Between the two legs of a caster's fork, 24 mm apart, an M6 axle bolt is tightened hard with a locking nut. This piece must keep the legs from closing on the wheel, and it is also the fixed journal on which the wheel's two plastic bushes turn, with bores of 10.3 mm. The wheel carries up to 510 N. Water from mopping can reach the journal. Yearly quantity: 500,000.

A plain tube does both jobs. I saw it from drawn S235 tube of 10 mm outside diameter and 1.8 mm wall, a size that needs no turning, then tumble off the burrs and zinc plate it against the mop water.

It is cut 24 mm long with square ends, so the legs close on it evenly and stay parallel. The bore is 6.4 mm, which passes the M6 bolt with 0.4 mm to spare. The section is about 46 mm², more than twice the bolt's 20 mm² at the thread, so it withstands firm tightening.

The outside leaves the bushes 0.3 mm of running play. Clamped between the legs, the tube can't turn, so wear stays between smooth steel and plastic and never reaches the bolt.

CAD program (CadQuery, mm):

```python
"""Spacer."""

import cadquery as cq

FORK_GAP = 24
SPACER_D, SPACER_WALL = 10, 1.8

spacer = (
    cq.Workplane("XY")
    .circle(SPACER_D / 2)
    .circle(SPACER_D / 2 - SPACER_WALL)
    .extrude(FORK_GAP / 2, both=True)
)

result = spacer
```
